Near the end of a pneumatic stroke this part plugs a floating 18 mm lip seal, so that air is trapped and slows the piston over about the last 20 mm. It moves with the piston, clamped against its face by a 12 mm rod's shoulder, a ring from 8.5 to 11.56 mm, with 13.8 kN; an 8.47 mm pilot runs through the joint, and the piston may be recessed up to 11.6 mm across. At full stroke, measured from the piston's face, the seal's lip (17.4 mm free) is at 3.8 mm and a bush at 29.5 mm, in a cavity that narrows to 19.4 mm. 20,000 are needed yearly.

The sleeve is a plug and a clamped washer in one. Its 3 mm flange takes the rod's clamp: with the bore's edge broken to 9.1 mm, the shoulder bears on 40 mm², at 345 MPa. That would crush 6061, so the sleeve is turned from 7075-T6, which yields at about 455 MPa. Over the piston's recess the flange works in shear, at 13,800 / (π × 11.6 × 3) = 126 MPa.

The length is 27 mm. The last 4 mm taper to 15.6 mm, thinner than the free lip, so the sleeve enters the seal and centres it. The lip grips where the taper reaches 17.4 mm, 24 mm from the piston, which gives 20.2 mm of cushioning. The tip stops 2.5 mm short of the bush.

Beyond the flange the sleeve is bored to 12 mm over the rod, leaving a 3 mm wall up to the taper. The sealing diameter and both bores are cut in one holding, so the sleeve runs true in the seal.

The model, in FreeCAD:

```python
"""Cushion sleeve."""

import FreeCAD as App
import Part
from FreeCAD import Vector

ROD_SIZE = 12
EDGE = 0.3
PISTON_BORE = 8.5
SLEEVE_D, SLEEVE_L, SLEEVE_FLANGE = 18, 27, 3
SLEEVE_TIP_D, SLEEVE_TAPER_L = 15.6, 4  # the taper centres the floating seal


def circles(shape, d, z):
    """The round edges of that diameter at that height."""
    rounds = [e for e in shape.Edges if isinstance(e.Curve, Part.Circle)]
    return [e for e in rounds if abs(e.Curve.Radius - d / 2) < 1e-4 and abs(e.Curve.Center.z - z) < 1e-4]


straight_l = SLEEVE_L - SLEEVE_TAPER_L
sleeve = Part.makeCylinder(SLEEVE_D / 2, straight_l)
sleeve = sleeve.fuse(Part.makeCone(SLEEVE_D / 2, SLEEVE_TIP_D / 2, SLEEVE_TAPER_L, Vector(0, 0, straight_l)))
sleeve = sleeve.removeSplitter()
sleeve = sleeve.cut(Part.makeCylinder(PISTON_BORE / 2, SLEEVE_L))
sleeve = sleeve.cut(Part.makeCylinder(ROD_SIZE / 2, SLEEVE_L - SLEEVE_FLANGE, Vector(0, 0, SLEEVE_FLANGE)))
sleeve = sleeve.makeChamfer(
    EDGE,
    circles(sleeve, ROD_SIZE, SLEEVE_L) + circles(sleeve, PISTON_BORE, SLEEVE_FLANGE) + circles(sleeve, PISTON_BORE, 0),
)

result = sleeve
Part.show(result)
```
